Two axes of a robot's wrist cross at right angles; this link joins them. Datum: the crossing, x along the first axis, y along the second.
- First axis: a driven hub with a spigot of 100 enters from x 80 to 66. Six M4 countersunk screws at x 73, a 5 mm dowel at x 70.
- Second axis: a drive with a spigot of 100 sits at y 68 to 82, stopped at 68. In front of it, up to y 103, come its flange and a seal of 100. Its motor, 84 across, reaches back to y −21. Six M4 screws at y 75, dowel at y 72.
- Both dowels lie on the side away from the other axis; the screws start 30° from them, in steps of 60°.
- Cables turn the corner inside.
- 54 N m peak about either axis; it is carried at the arm's end, so mass counts.
- 120 a year.

The motor reaches past the crossing, so the corner has to be hollow right through. Two round tubes that meet in a mitre give that room, and a single sand core can form it. I cast it in A356.

Both legs are 110 outside with a 4.5 wall. Torsion of 54 N m makes only 0.7 MPa, so the wall is as thin as I trust in a sand casting, not as thin as the load allows. At each mouth the core leaves more metal, which is bored to 100. That leaves a ring of 5 for the countersunk heads and a 3 mm ledge behind the spigot.

The legs end at x 80 and y 103. The second is longer because it covers the drive's flange and seal as well. The bores are machined at right angles after casting, since the core can't hold the axes. The dowel holes are reamed from outside. Paint finishes it.

The part in CadQuery (millimetres):

```python
"""Wrist."""

import cadquery as cq

WRIST_OFFSET = 190
J5_SEAT = 88
J6_SEAT = 82
CAST_WALL = 4.5
LEDGE = 3
SEAM = 1
KEY = 5
KEY_IN = 4

BARREL, SOCKET, GRIP = 110, 100, 14
FLANGE_T, FLANGE_SCREW, SEAL_W = 7, 3, 10
MOUTH = FLANGE_T + FLANGE_SCREW + 1 + SEAL_W  # end of the link that holds the cartridge
HUB_Z = MOUTH + SEAM  # end of the link that it turns
SCREW = 4
CLEAR = 4.5  # ISO 273
SINK_D = 2.24 * SCREW + 0.6  # ISO 10642, with the head 0.3 under the face
WALL = (BARREL - SOCKET) / 2 + 0.5


def turned(*points):
    """A round piece from its half section, given as (diameter, z)."""
    outline = [(d / 2, z) for d, z in points]
    return cq.Workplane("XZ").polyline(outline).close().revolve(360, (0, 0, 0), (0, 1, 0)).val()


def spokes(diameter, count, z, start=30):
    """Places round a barrel that look outward."""
    return [
        cq.Location((0, 0, 0), (0, 0, 1), start + 360 * k / count)
        * cq.Location((diameter / 2, 0, z), (0, 1, 0), 90)
        for k in range(count)
    ]


def socket_ledge(at, depth):
    """The metal that narrows the hollow round a socket, as cast."""
    inner, outer = SOCKET - 2 * LEDGE, BARREL - 2
    return turned(
        (inner, 1), (outer, 1), (outer, -depth - 4 - (outer - inner) / 2), (inner, -depth - 4)
    ).moved(at)


def mitre(d, along_x, along_y):
    """Two tubes that meet in a mitre at the origin."""
    half = (
        cq.Workplane("XY")
        .polyline([(-2 * d, -2 * d), (2 * d, -2 * d), (2 * d, 2 * d)])
        .close()
        .extrude(d, both=True)
    )
    leg_x = cq.Workplane("YZ", origin=(-d, 0, 0)).circle(d / 2).extrude(d + along_x)
    leg_y = cq.Workplane("XZ", origin=(0, along_y, 0)).circle(d / 2).extrude(d + along_y)
    return leg_x.intersect(half).union(leg_y.cut(half))


WRIST_LEGS = (WRIST_OFFSET - J5_SEAT - HUB_Z, J6_SEAT + MOUTH)

# place, depth and distance of the screws from the end
WRIST_SOCKETS = [
    (cq.Location(cq.Plane((WRIST_LEGS[0], 0, 0), (0, 1, 0), (1, 0, 0))), GRIP, GRIP / 2),
    (cq.Location(cq.Plane((0, WRIST_LEGS[1], 0), (1, 0, 0), (0, 1, 0))), MOUTH + GRIP, MOUTH + GRIP / 2),
]

room = mitre(BARREL - 2 * CAST_WALL, *WRIST_LEGS)
for at, depth, screws in WRIST_SOCKETS:
    room = room.cut(socket_ledge(at, depth))

link = mitre(BARREL, *WRIST_LEGS).cut(room)

screw_hole = turned(
    (0, 1), (SINK_D + 2, 1), (CLEAR, (CLEAR - SINK_D) / 2), (CLEAR, -WALL), (0, -WALL)
)
key_hole = turned((0, 0.5), (KEY - 0.03, 0.5), (KEY - 0.03, -WALL), (0, -WALL))

for at, depth, screws in WRIST_SOCKETS:
    bore = turned(
        (0, 5), (SOCKET + 1, 5), (SOCKET + 1, 0), (SOCKET, -0.5), (SOCKET, -depth), (0, -depth)
    )
    link = link.cut(bore.moved(at))
    for place in spokes(BARREL, 6, -screws):
        link = link.cut(screw_hole.moved(at * place))
    # Where each socket's one dowel goes in
    for place in spokes(BARREL, 1, KEY_IN - depth, 180):
        link = link.cut(key_hole.moved(at * place))

result = link
```
